- Cross member of a generator set's skid. It carries the cooling pack, about 400 kg when filled.
- Datum: the skid's centreline, the top of the side rails, and the middle of the pack's feet along the skid.
- Side rails: 305 mm high, with webs 885 mm to each side of the centreline. The webs are flat up to 14 mm below the rails' top, where they bend outward. The beam joins them.
- Two feet, each 334 mm long, stand level with the rails' top. Each has two 13 mm holes for M10 screws, at ±135 mm along the skid and 663 mm from the centreline.
- The pack's underside hangs 25 mm above the rails' top, so nothing may rise into that gap.
- Below, there is free height down to the floor at −305 mm.
- Indoors, with engine vibration mostly kept out by rubber mounts. 400 a year.

Two feet, each with 2 kN on it, stand near the ends of a 1,770 mm span. The beam needs a wide flat top and only moderate depth.

I fold it from 5 mm S235 as a channel open downward, then weld it between the rail webs and paint it with the skid. The top is 380 mm wide, so the 334 mm feet rest on it over nearly their whole length. The two legs are 100 mm deep. The rails' webs bend away from the top 14 mm of the beam, so the legs' welds carry it: 1 kN on each, over 86 mm with a 3 mm throat, is 4 MPa.

Each foot's screws are 885 − 663 = 222 mm from the rail. The section modulus at the legs' edges is about 28,500 mm³, so 2,000 × 222 / 28,500 = 16 MPa. That leaves ample reserve for jolts in transport.

The four holes are 12.5 mm, with M10 weld nuts (DIN 929) under them. The nuts' locating collars set that size: 12 mm holes would be 0.5 mm too small, and the nuts would not seat. The feet's 13 mm holes give the play that a welded skid and a welded pack need. The beam's holes lie 151 mm and 119 mm from the beam's middle, because the beam reaches further toward the engine than toward the outlet.

CAD program (build123d, mm):

```python
"""Cooler beam. x = 0 is its middle, 16 mm toward the engine (+x) from the middle of the pack's feet."""

import math
from build123d import *

X, Y, Z = Vector(1, 0, 0), Vector(0, 1, 0), Vector(0, 0, 1)
CUT = Mode.SUBTRACT
SIDES = (-1, 1)  # control side, far side


def grid(us, vs):
    return [(u, v) for u in us for v in vs]


SKID_W = 2000
RAIL_TOP = 115
WEB_Y = SKID_W / 2 - RAIL_TOP
BEAM_X, BEAM_W, BEAM_DEPTH, BEAM_T = -405, 380, 100, 5
PACK_Y = 700
FOOT_X = -421
FOOT_T = 5
FOOT_PITCH = 135
FOOT_BOLT_Y = 42
AXES = {"X": X, "Y": Y, "Z": Z}


def spot(axis, u, v, along):
    """A point from its place along an axis and the two other coordinates, in the order x, y, z."""
    return Vector(*{"X": (along, u, v), "Y": (u, along, v), "Z": (u, v, along)}[axis])


def bent_line(points, radii, closed=False):
    """Straights through the points, with an arc of the given radius in each corner."""
    points, corners, edges = [Vector(p) for p in points], [], []
    for k, (p, r) in enumerate(zip(points, radii)):
        if r and (closed or 0 < k < len(points) - 1):
            a, b = (points[k - 1] - p).normalized(), (points[(k + 1) % len(points)] - p).normalized()
            half = math.acos(a.dot(b)) / 2
            corners.append((p + a * (r / math.tan(half)), p + (a + b).normalized() * (r / math.sin(half) - r), p + b * (r / math.tan(half))))
        else:
            corners.append((p,))
    for corner, following in zip(corners, corners[1:] + [corners[0] if closed else None]):
        if len(corner) == 3:
            edges.append(Edge.make_three_point_arc(*corner))
        if following and (following[0] - corner[-1]).length > 1e-6:
            edges.append(Edge.make_line(corner[-1], following[0]))
    return Wire(edges)


def sketch(axis, outline, along):
    """A face square to the axis; each corner is (u, v) or (u, v, radius)."""
    return Face(bent_line([spot(axis, *c[:2], along) for c in outline], [c[2] if len(c) > 2 else 0 for c in outline], True))


def prisms(axis, outlines, start, end, mode=Mode.ADD):
    extrude([sketch(axis, o, min(start, end)) for o in outlines], abs(end - start), AXES[axis], mode=mode)


def prism(axis, outline, start, end, mode=Mode.ADD):
    prisms(axis, [outline], start, end, mode)


def rounds(axis, places, d, start, end, mode=Mode.ADD):
    """Round bosses of diameter d along an axis."""
    faces = [Face(Wire.make_circle(d / 2, Plane(spot(axis, *p, min(start, end)), z_dir=AXES[axis]))) for p in places]
    extrude(faces, abs(end - start), AXES[axis], mode=mode)


def holes(axis, places, d, start, end):
    rounds(axis, places, d, start, end, CUT)


def folded(axis, line, t, start, end, r=None):
    """Sheet bent along the axis: line runs on one face, the metal lies to its left, r is the inside radius."""
    r, points = r or t, [Vector(*p) for p in line]
    ways = [(b - a).normalized() for a, b in zip(points, points[1:])]
    face, back = [], []
    for p, a, b in zip(points, ways[:1] + ways, ways + ways[-1:]):
        turn = a.cross(b).Z
        q = p + Z.cross(a + b) * (t / (1 + a.dot(b)))
        face.append((p.X, p.Y, 0 if abs(turn) < 1e-9 else r + t * (turn > 0)))
        back.append((q.X, q.Y, 0 if abs(turn) < 1e-9 else r + t * (turn < 0)))
    prism(axis, face + back[::-1], start, end)


def beam():
    """A cross member, open downward, about the middle of its top face."""
    half = BEAM_W / 2
    folded("Y", [(half, -BEAM_DEPTH), (half, 0), (-half, 0), (-half, -BEAM_DEPTH)], BEAM_T, -WEB_Y, WEB_Y, 1.25 * BEAM_T)


FOOT_BOLTS = grid((FOOT_X - FOOT_PITCH, FOOT_X + FOOT_PITCH), [s * (PACK_Y + FOOT_T - FOOT_BOLT_Y) for s in SIDES])

with BuildPart() as member:
    beam()
    holes("Z", [(x - BEAM_X, y) for x, y in FOOT_BOLTS], 12.5, -BEAM_T, 0)  # for the collars of M10 weld nuts

result = member.part
```
